- The part joins the vertical shoulder hub of a manipulator to its vertical elbow sleeve, 1,000 mm away.
- Datum: shoulder axis and the hub's lower end. The hub is 82 mm across, from 0 to 97 mm high. The sleeve is 58 mm across, from -48 to 99 mm.
- Supports from below: an upright centred at 105 mm, and a sloping brace 35 mm wide that ends at the sleeve.
- Load at the sleeve: 0.83 kN down and 1.1 kN m. The moment bends the part when the elbow is straight, and twists it when the elbow is square.
- Twist limit: 1.5 degrees, because the sack hangs 1.6 m beyond.
- The folding outer frame passes above 129 mm and below -53 mm.
- A bump stop's M6 rivet nut needs a 9 mm hole at 703 mm, 32 mm high, on the left side seen from the shoulder.
- 200 a year.

Twisting decides the section, so it has to be a closed tube. I choose 80 x 40 x 5 mm in S355, standing on edge.

With 1.1 kN m of twist, the shear stress is about 43 MPa. Over the 866 mm from upright to sleeve the tube turns about 1.1 degrees, without counting on the brace. A 3 mm wall would turn about 1.6 degrees and miss the limit. S355 leaves a margin for local stress where the upright pulls on the walls.

The tube is sawn to 943 mm and coped at both ends, to 82 mm for the hub and 58 mm for the sleeve. The side walls then reach round both, and the welds follow the full outline.

It lies from 12 to 92 mm high, clear of the folding frame above and below. The only other cut is the 9 mm hole, through one wall.

CAD program (CadQuery, mm):

```python
"""Arm. The origin is on the shoulder axis at the tube's mid-height, 52 mm above the hub's lower end; ARM_Z and BUFFER_Z are heights above the floor."""

import math
import cadquery as cq

BEAM, DEEP = 40, 80  # tube 80 x 40
THICK_WALL = 5
TUBE_R = 4
HUB_D = 82
ARM_L, ARM_Z = 1000, 1855
SLEEVE_D = 58
BUFFER_Z = 1835  # bump stop on the left side, seen from the shoulder
RIVET_NUT_HOLE = 9
POST_X = 297


def tube_corner(wall):
    return max(TUBE_R, wall + 1)


def box_tube(length, w, h, start, wall):
    """Hollow section along x, w across and h high."""
    plane = cq.Workplane("YZ", origin=(start, 0, 0))
    outside = plane.rect(w, h).extrude(length).edges("|X").fillet(tube_corner(wall))
    inside = (
        plane.rect(w - 2 * wall, h - 2 * wall)
        .extrude(length)
        .edges("|X")
        .fillet(tube_corner(wall) - wall)
    )
    return outside.cut(inside)


def cope_start(diameter, width):
    """How near to a round part's axis a coped tube of that width reaches."""
    return math.ceil(math.sqrt(diameter**2 - width**2) / 2)


ARM_FROM, ARM_TO = cope_start(HUB_D, BEAM), ARM_L - cope_start(SLEEVE_D, BEAM)

hub = cq.Workplane("XY").circle(HUB_D / 2).extrude(DEEP, both=True)
sleeve = cq.Workplane("XY", origin=(ARM_L, 0, 0)).circle(SLEEVE_D / 2).extrude(DEEP, both=True)
rivet_nut_hole = (
    cq.Workplane("XZ", origin=(ARM_L - POST_X, 0, BUFFER_Z - ARM_Z))
    .circle(RIVET_NUT_HOLE / 2)
    .extrude(-BEAM)
)

result = (
    box_tube(ARM_TO - ARM_FROM, BEAM, DEEP, ARM_FROM, THICK_WALL)
    .cut(hub)
    .cut(sleeve)
    .cut(rivet_nut_hole)  # for the buffer's rivet nut
)
```
